We need the upright wall that closes the fork end of a pallet truck's chassis and holds the lift's guide rails. 300 a year, indoor use.

Datum: truck centreline (x) and floor (z).

- Side plates to weld to: inner faces at x ±333.65, from z 28 up.
- Hood behind it: top at z 826, with 45° shoulders starting at x ±310.
- Guide rails on its rear face: x ±121 to ±152.75, up to z 545. Rollers push them fore and aft with up to 9.4 kN each.
- Deck on its rear face from z 225 to 244; top beam from z 775 to 788.
- The fork carriage passes through and rises 115 mm. Raised, its two cheeks reach x ±113 and z 515. Its lugs reach x ±292.4 and z 222, with rods and levers between them.

The carriage's plate runs 12.8 mm in front of the rails' welding face; the wall must fit between.

The wall is a flat portal, so I laser-cut it from 9.53 mm S355, which welds readily to the side plates and deck. In the 12.8 mm gap that leaves 3.3 mm to the moving carriage plate.

Two openings follow the carriage. The upper one is 236 mm wide and ends at z 518: 5 mm beside each cheek and 3 mm above them at full lift. Its edge also stops 3 mm short of the rails, so each rail lies fully on metal above the deck. The lower one is 600 mm wide and ends at z 225, 3 mm above the raised lugs. What remains below is a 34 mm leg at each side, welded along the side plate down to z 28.

The inside corners have 5 mm radii, so that the rollers' push does not start a crack at a sharp notch. The top follows the hood's outline, with its shoulders cut at 45°, and ends flush at z 826.

The part in FreeCAD (millimetres):

```python
"""Back wall."""

import FreeCAD as App
import Part
from FreeCAD import Vector

T6 = 6.35
T10 = 9.53
HALF = 340
SKIRT_LOW = 28
TOP = 826
SHOULDER = 30
INSIDE = HALF - T6
WALL_Y = 16
WALL_BACK = WALL_Y + T10
GATE_HALF, GATE_TOP = 118, 518
DECK_LOW = 225


def plate(corners, a, b):
    """A polygon; a corner's third number is its radius."""
    points = [Vector(c[0], a, c[1]) for c in corners]
    face = Part.Face(Part.makePolygon(points + points[:1]))
    solid = face.extrude(Vector(0, b - a, 0))
    for c in corners:
        if len(c) > 2 and c[2]:
            middle = Vector(c[0], (a + b) / 2, c[1])
            edges = [e for e in solid.Edges if e.CenterOfMass.distanceToPoint(middle) < 0.001]
            solid = solid.makeFillet(c[2], edges)
    return solid


def both(half):
    """An outline from its right half."""
    return [*half, *[(-c[0], *c[1:]) for c in half[::-1]]]


def make_back_wall():
    return plate(
        both([
            (GATE_HALF, GATE_TOP, 5),
            (GATE_HALF, DECK_LOW),
            (300, DECK_LOW, 5),
            (300, SKIRT_LOW),
            (INSIDE, SKIRT_LOW),
            (INSIDE, TOP - SHOULDER + T6),
            (HALF - SHOULDER, TOP),
        ]),
        WALL_Y,
        WALL_BACK,
    )


result = make_back_wall()
Part.show(result)
```
